A floating deck is clamped for road transport by four locks. This part is the fixed lower half of a lock. The datum is the centre of its lower face, z up.

- Below it lies a steel plate. Two M8 screws come up through it at y ±11 mm and reach 10 mm into the part.
- A jack screws into its top: M24 x 1.5, 21 mm long, with a collar 33 mm across that seats at z 75.
- A shoulder screw passes through the jack: 16 mm shoulder seated at z 42.5, thread M12 x 18 mm.
- In transport the deck pushes sideways with 1.9 kN at z 91, while the jack pulls on the shoulder screw with about 3 kN.
- In use nothing touches; bare threads are greased.
- Clean room, 100 pieces a year.

The side load makes 1.9 kN × 91 mm = 173 N·m at the foot. On a 55 mm square bar the M8 screws lie 16.5 and 38.5 mm from the edge over which a push along y tips it. The farther one then sees 173,000 × 38.5 / (16.5² + 38.5²) = 3.8 kN. Square bar also means little milling, and S235 takes the threads well. The part is nickel plated.

One stepped bore serves both screws. From the top an M24 thread runs 24 mm deep, 3 mm more than the jack needs. A 22.5 mm bore continues to z 42.5, where the shoulder screw seats, and an M12 thread 21 mm deep follows. All three are cut from above on one axis, so the jack turns freely round the shoulder.

The M8 threads in the foot are 12 mm deep. The bar's long edges are bevelled by 4 mm, and the upper 16 mm is milled to a cross with arms 28 mm wide.

The model, in CadQuery:

```python
"""Lock post."""

import cadquery as cq

UP = 1
DOWN = -1

PITCH = {3: 0.5, 4: 0.7, 5: 0.8, 6: 1, 8: 1.25, 10: 1.5, 12: 1.75, 16: 2, 20: 1.5, 24: 1.5, 25: 1.5}
DECK_GAP = 126
LOCK_W, LOCK_BEVEL, LOCK_POST_H, LOCK_BLOCK_H, LOCK_CROSS_W, LOCK_CROSS_H, FLOAT = 55, 4, 75, 35, 28, 16, 1.5
JACK_H = DECK_GAP - LOCK_POST_H - LOCK_BLOCK_H - FLOAT
LOCK_SCREWS = [(0, -11, 0), (0, 11, 0)]
JACK_M = 24
JACK_SHANK = 21
JACK_RELIEF = 3
STUD_L = 60
STUD_M = 12
STUD_THREAD = 18
LOCK_LIP = 10
STUD_SEAT = LOCK_POST_H + JACK_H + 2 * FLOAT + LOCK_LIP - STUD_L


def holes(points, way, d, depth):
    return cq.Workplane("XY").pushPoints(points).circle(d / 2).extrude(way * depth)


def tapped(points, way, m, depth):
    """Blind threads, drilled three pitches deeper."""
    return holes(points, way, m, depth).union(holes(points, way, m - PITCH[m], depth + 3 * PITCH[m]))


lock_bar = (
    cq.Workplane("XY")
    .rect(LOCK_W, LOCK_W)
    .extrude(LOCK_POST_H)
    .edges("|Z")
    .chamfer(LOCK_BEVEL)
)

corners = (
    cq.Workplane("XY", origin=(0, 0, LOCK_POST_H - LOCK_CROSS_H))
    .rarray(2 * LOCK_CROSS_W, 2 * LOCK_CROSS_W, 2, 2)
    .rect(LOCK_CROSS_W, LOCK_CROSS_W)
    .extrude(LOCK_CROSS_H)
    .edges("|Z")
    .fillet(5)
)

result = (
    lock_bar
    .cut(corners)
    .cut(holes([(0, 0, STUD_SEAT)], UP, JACK_M - PITCH[JACK_M], LOCK_POST_H))
    .cut(holes([(0, 0, LOCK_POST_H)], DOWN, JACK_M, JACK_SHANK + JACK_RELIEF))
    .cut(tapped([(0, 0, STUD_SEAT)], DOWN, STUD_M, STUD_THREAD + 3))
    .cut(tapped(LOCK_SCREWS, UP, 8, 12))
)
```
